Design the deck of a small quadcopter frame that closes the joint of its four arms and carries the electronics. Datum: the frame's centre, x left, y to the tail, in mm.

- The arms lie underneath. M3 screws come up at (±13, ±26) into posts of 5 diameter that stand on the deck, and locate the arms.
- M3 screws at (0, ±19.6) and on a 30.5 square also come from below, and must find threads here.
- Two more posts stand at (±10.3, 75.6), each on an M3 screw.
- A video transmitter mounts with M2 screws on a square of 20 or 25.5 about y = 50.8.
- A capacitor, 10 across and 20 long, lies lengthwise at the centre and stands through the deck.
- The battery lead may run aft over the deck and needs tying down.
- Each arm levers on it with 1.4 N m in flight and 8.7 N m in a hard landing.

Cost matters; 10,000 are needed a year.

A flat deck with many holes suits routing from sheet, and phenolic laminate is cheap and does not short the boards above it. At 2 mm it is too thin to tap for M3, so six seats of 4.2 mm take knurled press nuts. They go in from above, where a screw from below pulls their flanges onto the deck. Each seat has a 0.3 mm lead-in.

The four post holes are 3.1 mm because they locate the arms; the tail posts have 3.2 mm. The capacitor lies in a slot of 11 x 30 mm, one width from end to end, so it fits facing either way. That leaves 2.5 mm to the seats on the centre line, or 1.7 mm at the chamfered upper face.

A long window behind lightens the deck, and two notches in its sides hold a cable tie. The upper edges of slot and window are chamfered by 0.5 mm where wires cross them.

The wall outside the stack nuts is only about 1 mm, so pressing them in needs testing, as does the landing moment.

The part in CadQuery (millimetres):

```python
"""Middle plate."""

import math
import cadquery as cq

MIDDLE_T = 2
M3_CLEAR = 3.2
M3_FITTED = 3.1  # for the four screws into the arms' posts
M2_CLEAR = 2.2
NUT_SEAT = 4.2
SEAT_LEAD = 0.3  # lead-in of the nuts' seats and the fitted holes


def pair(x, y):
    return [(x, y), (-x, y)]


def square(side, y=0):
    return pair(side / 2, y - side / 2) + pair(side / 2, y + side / 2)


POST_X, POST_Y = 13, 26
LAP_Y = 19.6
ARM_POSTS = pair(POST_X, -POST_Y) + pair(POST_X, POST_Y)
TAIL_POSTS = pair(10.3, 75.6)
SUPPORT_SCREWS = [(0, -LAP_Y), (0, LAP_Y)]  # each pins the lap of two arms
STACK_HOLES = square(30.5)
BAY_Y = 50.8
VIDEO_SMALL, VIDEO_LARGE = square(20, BAY_Y), square(25.5, BAY_Y)  # video transmitter 20 x 20 and 25.5 x 25.5, M2
VIDEO_HOLES = VIDEO_SMALL + VIDEO_LARGE
MIDDLE_EDGE = [(7.5, -30.5, 3), (14.5, -35, 3), (18.4, -33.6, 2.5), (18.4, -13, 2), (15.5, -10, 2), (15.5, 10, 2), (18.4, 13, 2),
               (18.2, 41.5, 2), (14, 45, 2), (13.6, 57.6, 2), (16.4, 60.7, 2), (16.4, 69, 2), (13.6, 71.5, 2), (13.6, 79, 2),
               (10.2, 81.4, 2), (6.6, 80.4, 1), (4, 75.8, 2)]
CAPACITOR_W, CAPACITOR_L = 11, 30  # one width from end to end, so that a 10 x 20 capacitor drops in facing either way
LEAD_WINDOW = [(0, 28.8, 2), (5.8, 32.4, 2), (5.8, 70, 2), (0, 73.6, 2)]
TIE_W, TIE_L, TIE_R = 14, 4.4, 0.8
WINDOW_CHAMFER = 0.5


def rounded(corners):
    """A closed outline through corners (x, y, radius)."""
    path = []
    for before, corner, after in zip(corners[-1:] + corners, corners, corners[1:] + corners):
        point, radius = cq.Vector(*corner[:2]), corner[2]
        back, on = ((cq.Vector(*other[:2]) - point).normalized() for other in (before, after))
        leg = radius / math.tan(back.getAngle(on) / 2)
        path.append((point + back * leg, point + on * leg))
    outline = cq.Workplane("XY").moveTo(path[-1][1].x, path[-1][1].y)
    for start, end in path:
        outline = outline.lineTo(start.x, start.y).tangentArcPoint((end.x, end.y), relative=False)
    return outline.close()


def about_y(half):
    return half + [(-x, y, r) for x, y, r in reversed(half) if x]


plate = (
    rounded(about_y(MIDDLE_EDGE)).extrude(MIDDLE_T)
    .cut(rounded(about_y(LEAD_WINDOW)).extrude(MIDDLE_T))
    .cut(cq.Workplane("XY").slot2D(CAPACITOR_L, CAPACITOR_W, 90).extrude(MIDDLE_T))
)
windows = plate.faces(">Z").val().innerWires()
plate = plate.newObject(windows).edges().chamfer(WINDOW_CHAMFER)  # wires lie over these edges

tie = cq.Workplane("XY", origin=(0, BAY_Y, 0)).box(TIE_W, TIE_L, 3 * MIDDLE_T).edges("|Z").fillet(TIE_R)
plate = (
    plate.cut(tie)
    .faces(">Z").workplane(origin=(0, 0, 0))
    .pushPoints(TAIL_POSTS).hole(M3_CLEAR)
    .pushPoints(VIDEO_HOLES).hole(M2_CLEAR)
    .pushPoints(STACK_HOLES + SUPPORT_SCREWS).cskHole(NUT_SEAT, NUT_SEAT + 2 * SEAT_LEAD, 90)
    .faces("<Z").workplane(origin=(0, 0, 0))
    .pushPoints(ARM_POSTS).cskHole(M3_FITTED, M3_FITTED + 2 * SEAT_LEAD, 90)
)

result = plate
```
